- Pushes on a floating ring that lets a grinding spindle give way; eight work side by side, 2,400 a year.
- Datum: rear face of the bronze guide plate, forward positive.
- Guide plate: 4 mm thick, reamed 6.00 mm hole.
- Cylinder: 14 mm anodised bore behind the plate, closed by a cover at -32.5 mm.
- Floating ring: hardened flat face at +16 mm when at rest. It moves back by up to 10.4 mm at one piston and tilts 5°.
- The ring must stop on its own seat, never through this part.
- Bought parts to carry: U-cup 14 x 10 x 2.5, and a split guide ring 2.5 wide and 1.55 thick.
- Return spring: 10.2 mm inside, 21 mm long at rest, standing on the cover.
- Pressure up to 0.63 MPa, greased, little friction wanted.

At 0.63 MPa each piston pushes 0.63 x 154 = 97 N through a small tip that slides on hard steel, so I turn it from 420 stainless, harden it and grind the stem.

The stem is 5.96 mm, with 0.04 mm of play in the bronze. The head is only 13.6 mm, 0.2 mm a side under the bore, so steel never rubs the anodising; the seal and the guide ring sit in two grooves and do the touching.

The tip is a dome of 8 mm radius. At 5° the contact moves 8 x sin 5° = 0.7 mm, well inside the 3 mm stem radius. Head face to tip is 16.5 mm, so at rest the head stays 0.5 mm behind the plate and the ring meets its seat first.

Behind the head a 10 mm step centres the spring. A 6 mm tail runs on inside the coils and meets the cover after 11 mm, just beyond the 10.4 mm needed.

The model, in FreeCAD:

```python
"""Piston. The head's front face is z = 0; the tail stops the stroke on the rear cover. Only the guide ring and the seal touch the cylinder."""

from math import sqrt
import FreeCAD as App
import Part
from FreeCAD import Vector

FLOAT = 10
EDGE = 0.4
BLOCK_L = 35
LID_DEPTH = 1.5
CYLINDER_D = 14
STEM_HOLE = 6
PISTON_D, STEM_D, PISTON_L, TIP_R = CYLINDER_D - 0.4, STEM_HOLE - 0.04, 11, 8
PISTON_GROOVE_D = 10
PISTON_GROOVE_W = 3
PISTON_GROOVE_AT = 2
BAND_GROOVE_D = 10.9
BAND_W = 2.5
BAND_AT = 7
PISTON_REST, PISTON_STROKE = 0.5, 11
SPRING_PILOT_D = 10
SPRING_PILOT_L = 2
WEAR_X = -1
WEAR_T = 4
RIM_H = 2
PISTON_X = WEAR_X - PISTON_REST
SPRING_X = LID_DEPTH - BLOCK_L
SPRING_FITTED = PISTON_X - PISTON_L - SPRING_X
FLOAT_X = WEAR_X + WEAR_T + RIM_H + FLOAT


def dome_height(d, r):
    return r - sqrt(r * r - d * d / 4)


def domed_section(corners, d, end, r):
    """A section that closes on the axis at z = end with a dome of radius r over the diameter d.

    Corners are (diameter, z), with a chamfer as third number.
    """
    places = [Vector(across / 2, 0, z) for across, z, *_ in corners]
    points = [Vector(0, 0, end)]
    for i, (across, z, *size) in enumerate(corners):
        if size:
            for neighbour in (places[i - 1], places[i + 1]):
                points.append(places[i] + (neighbour - places[i]).normalize() * size[0])
        else:
            points.append(places[i])
    rim = Vector(d / 2, 0, end - dome_height(d, r))
    points.append(rim)
    middle = Vector(d / 4, 0, end - dome_height(d / 2, r))
    dome = Part.Arc(rim, middle, points[0]).toShape()
    return Part.Face(Part.Wire(Part.makePolygon(points).Edges + [dome]))


tail, pilot = -PISTON_L - SPRING_FITTED + PISTON_STROKE, -PISTON_L - SPRING_PILOT_L
piston = domed_section([
    (0, tail), (STEM_HOLE, tail, EDGE), (STEM_HOLE, pilot), (SPRING_PILOT_D, pilot, EDGE), (SPRING_PILOT_D, -PISTON_L), (PISTON_D, -PISTON_L, EDGE),
    (PISTON_D, 0, 0.6), (STEM_D, 0)], STEM_D, FLOAT_X - PISTON_X, TIP_R).revolve(Vector(0, 0, 0), Vector(0, 0, 1), 360)
for floor, at, width in ((PISTON_GROOVE_D, PISTON_GROOVE_AT, PISTON_GROOVE_W), (BAND_GROOVE_D, BAND_AT, BAND_W)):
    base = Vector(0, 0, -at - width)
    groove = Part.makeCylinder(CYLINDER_D / 2, width, base).cut(Part.makeCylinder(floor / 2, width, base))
    piston = piston.cut(groove)

result = piston
Part.show(result)
```
